A pool robot's pump sends about 11 m³/h straight up. The outlet on top must turn this jet so that it helps to press the robot onto the floor and push it forward. Heights are from the floor, y to the rear from midway between the axles, in mm.
1. The pump axis is at y 82. Below the outlet an oval collar, 82.6 x 68.6 (long axis across), ends at z 250 and must enter it.
2. The body's top, at about z 277 here, has an oval hole 89 x 75 round the same axis. The hole's wall, about 2 thick, hangs down to z 245. Two bosses for 3.5 mm screws face down at x ±53, z 245.
3. A folded handle arches over the front: its underside is at z 302 at y 44 and z 311 at y 62.
4. Little water may leak back between outlet and body.
5. Sun, chlorine, knocks in handling. Quantity: 10,000 yearly.

Turning the jet calls for a hood: an oval skirt rises from the pump and closes over in a curve that leans to the rear. A steep plane cuts the hood down to z 283.5, and behind that plane the skirt stays open upward. As a whole the mouth looks to the rear and up, at about 45 degrees, and has about 2,400 mm² square to that way. At 11 m³/h, or 3.06 L/s, the water leaves at about 1.3 m/s and pushes back with about 4 N: nearly 3 N down and nearly 3 N forward. The hood's front slopes back with height, which keeps it under the handle's arch.

The nozzle goes in from below. Its flange, 2.5 mm wider than the skirt all round, closes the gap to the body, and a lug at each side takes a screw into the bosses. The pump's collar slips inside the skirt with about 0.7 mm of play all round.

It is injection moulded in ASA, which stands the sun, with 2.4 mm walls throughout.

The model, in CadQuery:

```python
"""Nozzle."""

from math import cos, radians, sin, tan
import cadquery as cq

WALL = 2.4
DRAFT = 0.7
LEAN = tan(radians(DRAFT))
CLEAR = 3.9
RIM_Z = 245
PUMP_Y = 82
HOOD = [(283, PUMP_Y, 44, 37), (292, 84, 39.5, 34), (301, 87, 33, 29), (308, 90, 24.5, 22), (313, 92, 10, 10)]  # z, y, half width, half length
MOUTH_TOP, MOUTH_FOOT, NOZZLE_LUG = 86, 93, 53


def oval_wire(z, y, a, b):
    return cq.Wire.makeEllipse(a, b, cq.Vector(0, y, z), cq.Vector(0, 0, 1), cq.Vector(1, 0, 0))


def oval(grow, z0, z1, flare=0):
    """The nozzle's plan, grown outward at z0, which widens (flare 1) or narrows (-1) toward z1 by the draft."""
    _, y, a, b = HOOD[0]
    return cq.Solid.makeLoft([oval_wire(z, y, a + g, b + g) for z, g in ((z0, grow), (z1, grow + flare * LEAN * abs(z1 - z0)))], True)


def nozzle_form(inset):
    """A hood that leans to the rear, on a skirt that reaches down to the pump."""
    leans = [radians(a) for a in (0, 30, 45, 60, 80)]
    hood = cq.Solid.makeLoft([oval_wire(z - inset * sin(lean), y, a - inset * cos(lean), b - inset * cos(lean))
        for (z, y, a, b), lean in zip(HOOD, leans)])
    return cq.Workplane(obj=hood).union(cq.Workplane(obj=oval(-inset, HOOD[0][0], RIM_Z - WALL, 1)))


def nozzle_mouth():
    """What is cut from the hood: its mouth looks up and to the rear."""
    foot, top = HOOD[0][0] + 0.5, HOOD[-1][0] + 1
    return (
        cq.Workplane("YZ")
        .polyline([(MOUTH_TOP, top), (MOUTH_FOOT, foot), (130, foot), (130, top)])
        .close()
        .extrude(60, both=True)
    )


rim = cq.Workplane("XY", origin=(0, PUMP_Y, RIM_Z - WALL))
flange = (
    rim.ellipse(HOOD[0][2] + 3, HOOD[0][3] + 3).extrude(WALL)  # the flange closes the gap to the body
    .union(rim.slot2D(2 * NOZZLE_LUG + 11, 11).extrude(WALL))
    .cut(rim.rarray(2 * NOZZLE_LUG, 1, 2, 1).circle(CLEAR / 2).extrude(WALL))
)

result = nozzle_form(0).union(flange).cut(nozzle_form(WALL)).cut(nozzle_mouth())
```
